Customers bolt their own NEMA 23 motor to this part of a small lead screw stage. The motor has a 38.1 mm pilot, four #10 screws on a 47.14 mm square and a body about 57 mm square; it weighs 0.7 kg and gives 0.5 N m. A coupling 20 mm across ends 13.8 mm before the motor's face and must be reachable by the shaft.

The part is carried by the end of a flat arm, 44.4 mm wide and 6.4 mm thick, whose middle lies 18 mm from the shaft's axis. In that end are two M3 threads 32 mm apart, 7 mm deep, and two reamed 3 mm dowel holes 22 mm apart, 6.5 mm deep. The motor must sit flat and true to the shaft. Production is 300 a year.

What matters is that the pilot sits square and true to the arm's dowels. The plate is milled from 6061-T6, with motor face, pilot and screw holes in one clamping; the blind dowel holes are reamed from the other face.

It is 57.2 mm square, to match the motor, and 9.5 mm thick, which gives the four #10-32 threads their full depth and stays 4.3 mm clear of the coupling. The pilot recess is 38.15 mm wide and 3.5 mm deep. Behind it a 31.8 mm bore leaves a 6 mm ring and lets the shaft through.

The screws to the arm go in from the motor's side, so their heads are sunk 3.5 mm and the motor still sits flat. Their counterbores stay 2 mm from the pilot recess. The price is that the motor must come off before the flange can. Two dowels press 4 mm into the other face and stand out 6 mm into the arm; they set the position, and the M3 screws only clamp.

CAD program (build123d, mm):

```python
"""Motor flange.

The origin is on the shaft's axis, in the face that meets the arm; y points to the motor and z to the arm's side.
"""

from collections import namedtuple
from build123d import *

Thread = namedtuple("Thread", "name d pitch drill clearance head_d head_h key counterbore")
M3 = Thread("M3", 3, 0.5, 2.5, 3.4, 5.5, 3, 2.5, 6)
UNF10 = Thread("10-32", 4.8, 0.794, 4, 5.1, 7.9, 4.8, 4, 8.8)
MOUTH = 0.2  # chamfer at a tapped hole
LEAD_IN = 0.3  # chamfer at a seat, spigot or dowel hole
EDGE = 0.2  # break of an outside edge
TAP_RUNOUT = 3  # pitches drilled beyond a blind thread
DOWEL_PRESS_D = 2.98
REAM_STOCK, REAM_RUNOUT = 0.2, 0.6
MOUNT_Z = 22.2  # the stage's mounting face, from the shaft's axis; the arm stands 1 mm back from it
RELIEF_Z = MOUNT_Z - 1
DOWEL_PITCH = 22
FLANGE_W, FLANGE_T = 57.2, 9.5
MOTOR_PITCH, PILOT_D = 47.14, 38.15  # NEMA 23: holes on a 47.14 square, a recess for the 38.1 pilot
PILOT_DEPTH, FLANGE_BORE_D = 3.5, 31.8
ARM_T = 6.4
ARM_Z = RELIEF_Z - ARM_T / 2
FLANGE_SCREW_PITCH = 32
FLANGE_SINK = 3.5
FLANGE_DOWEL_SEAT = 4


def row(count, pitch):
    return [(k - (count - 1) / 2) * pitch for k in range(count)]


def grid(across, along):
    return [(u, v) for v in row(2, along) for u in row(2, across)]


def pair(pitch, y, z):
    return [(x, y, z) for x in row(2, pitch)]


MOTOR_HOLES = grid(MOTOR_PITCH, MOTOR_PITCH)
REAR = (0, 1, 0)
FRONT = (0, -1, 0)


def facing(normal, points):
    """Places on a face that looks along normal."""
    return Locations(*[Plane(point, z_dir=normal).location for point in points])


def tapped(thread, depth):
    CounterSinkHole(thread.d / 2, thread.d / 2 + MOUTH, depth, 90)
    Hole(thread.drill / 2, depth + TAP_RUNOUT * thread.pitch)


def seat(d, depth):
    CounterSinkHole(d / 2, d / 2 + LEAD_IN, depth, 90)


def ream_drill(d):
    return round(d - REAM_STOCK, 1)


def reamed(d, depth):
    seat(d, depth)
    Hole(ream_drill(d) / 2, depth + REAM_RUNOUT)


def counterbored(thread, sink):
    CounterBoreHole(thread.clearance / 2, thread.counterbore / 2, sink)


with BuildPart() as flange:
    with BuildSketch(Plane.XZ):
        Rectangle(FLANGE_W, FLANGE_W)
    extrude(amount=FLANGE_T, dir=REAR)
    chamfer(flange.edges().filter_by(Plane.XZ), EDGE)
    with facing(REAR, [(0, FLANGE_T, 0)]):
        seat(PILOT_D, PILOT_DEPTH)
        Hole(FLANGE_BORE_D / 2)
    for normal, y in ((FRONT, 0), (REAR, FLANGE_T)):
        with facing(normal, [(x, y, z) for x, z in MOTOR_HOLES]):
            tapped(UNF10, FLANGE_T)
    with facing(REAR, pair(FLANGE_SCREW_PITCH, FLANGE_T, ARM_Z)):
        counterbored(M3, FLANGE_SINK)
    with facing(FRONT, pair(DOWEL_PITCH, 0, ARM_Z)):
        reamed(DOWEL_PRESS_D, FLANGE_DOWEL_SEAT)

result = flange.part
```
